- Job: in a servo's gear train, take the torque of one wheel and drive the next at 3.5 to 1, turning freely on a fixed pin.
- Datum: underside of the wheel it carries.
- Pin: hardened steel, 1.2 mm h4.
- Carried wheel: 1.0 mm thick, with a 2.15 mm hole and eight tooth-shaped grooves out to 2.62 mm.
- Driven wheel: 28 teeth, module 0.3, 20°, profile shift −0.6, at 5.4 mm centres; it lies from 1.25 to 3.15 mm.
- A faster-turning face below and a fixed one above bound it at −0.15 and +3.40 mm; leave 0.05 mm at each.
- Torque at stall: 55 N mm. Backlash here shows at the servo's arm, so keep it small.
- Greased; 30,000 a year.

A 28-tooth wheel at 3.5 to 1 fixes eight teeth. So few would be undercut, so the profile is shifted by +0.6, and the tips are topped at 3.24 mm to keep a land on them. Each tooth is thinned by only 0.012 mm.

The tooth force is 55 / 1.2 = 46 N, which asks for hardened steel. 16MnCr5 is turned, reamed, hobbed and then case-hardened. The wall between root and bore is just 0.40 mm, so the case is kept to 0.08 mm and a tough core remains.

That wall also rules out a press fit in the wheel. The teeth simply run on through it, turned down to 2.6 mm, and retaining compound fills the play.

The bore is 1.21 mm for a close running fit. A 1.9 mm thrust face stands 0.1 mm below the wheel, and the toothed end rises 2.35 mm above it, which leaves 0.05 mm at each bound.

CAD program (build123d, mm):

```python
"""Third pinion."""

from collections import namedtuple
from math import acos, cos, pi, radians, sin, tan
from build123d import *

LEAD_IN = 0.3  # the bore's mouth takes half of it
Gear = namedtuple("Gear", "teeth shift addendum backlash")
MODULE = 0.3  # in every stage, as no finer hob is at hand
PRESSURE_ANGLE = 20
FAST_BACKLASH = 0.01
SLOW_BACKLASH = 0.012
PINION, WHEEL = Gear(8, 0.6, 0.8, FAST_BACKLASH), Gear(28, -0.6, 1.1, FAST_BACKLASH)  # the pinion is topped, to keep a land on its tips
THIRD_PINION, FOURTH_WHEEL = (gear._replace(backlash=SLOW_BACKLASH) for gear in (PINION, WHEEL))
PIN_BORE = 1.21
HUB_PROUD = 0.1
THRUST_D = 1.9
STUB_D = 2.6
THIRD_WHEEL_T = 1.0
THIRD_PINION_L = 2.35


def level(z):
    return Plane.XY.offset(z)


def tip_d(gear):
    return MODULE * (gear.teeth + 2 * gear.addendum + 2 * gear.shift)


def polar(r, angle):
    return r * cos(angle), r * sin(angle)


def base_r(gear):
    return MODULE * gear.teeth / 2 * cos(radians(PRESSURE_ANGLE))


def half_tooth(gear, r):
    """Half the angle that a tooth takes up at the radius r."""
    alpha = radians(PRESSURE_ANGLE)
    involute = lambda a: tan(a) - a
    thickness = MODULE * (pi / 2 + 2 * gear.shift * tan(alpha)) - gear.backlash
    return thickness / (MODULE * gear.teeth) + involute(alpha) - involute(acos(min(1, base_r(gear) / r)))


def gear_outline(gear, z=0):
    """Involute teeth, the first one on +x; each flank is two arcs."""
    n, tip, base = gear.teeth, tip_d(gear) / 2, base_r(gear)
    root = MODULE * (n / 2 - 1.25 + gear.shift)
    start = max(base, root)
    radii = [start + share * (tip - start) for share in (0, 0.1, 0.33, 0.65, 1)]
    half = lambda r: half_tooth(gear, r)
    with BuildSketch(level(z)) as outline:
        with BuildLine():
            for k in range(n):
                a, b = 2 * pi * k / n, 2 * pi * (k + 1) / n
                for side in (-1, 1):
                    flank = [polar(r, a + side * half(r)) for r in radii]
                    ThreePointArc(*flank[:3])
                    ThreePointArc(*flank[2:])
                    if root < base:
                        Line(polar(root, a + side * half(base)), flank[0])
                ThreePointArc(polar(tip, a - half(tip)), polar(tip, a), polar(tip, a + half(tip)))
                ThreePointArc(polar(root, a + half(start)), polar(root, (a + b) / 2), polar(root, b - half(start)))
        make_face()
    return outline.sketch


def seat(x, y, z, d, depth, lead=LEAD_IN, flare=0.5):
    """A round seat with a lead-in at its mouth z, flare times as wide as deep; a negative depth runs downward."""
    way = 1 if depth > 0 else -1
    with BuildPart() as hole:
        with BuildSketch(Plane.XZ):
            Polygon((0, 0), (d / 2 + lead * flare, 0), (d / 2, way * lead), (d / 2, depth), (0, depth), align=None)
        revolve(axis=Axis.Z)
    return Pos(x, y, z) * hole.part


gear = THIRD_PINION
length = THIRD_PINION_L
wheel_t = THIRD_WHEEL_T

top, clear = wheel_t + length, tip_d(gear)
with BuildPart() as piece:
    extrude(gear_outline(gear, -HUB_PROUD), top + HUB_PROUD)
    with BuildSketch(Plane.XZ):
        Polygon((THRUST_D / 2, -HUB_PROUD), (clear, -HUB_PROUD), (clear, wheel_t), (STUB_D / 2, wheel_t), (STUB_D / 2, HUB_PROUD), align=None)
    revolve(axis=Axis.Z, mode=Mode.SUBTRACT)
    add(seat(0, 0, -HUB_PROUD, PIN_BORE, top + HUB_PROUD, LEAD_IN / 2, flare=1), mode=Mode.SUBTRACT)

result = piece.part
```
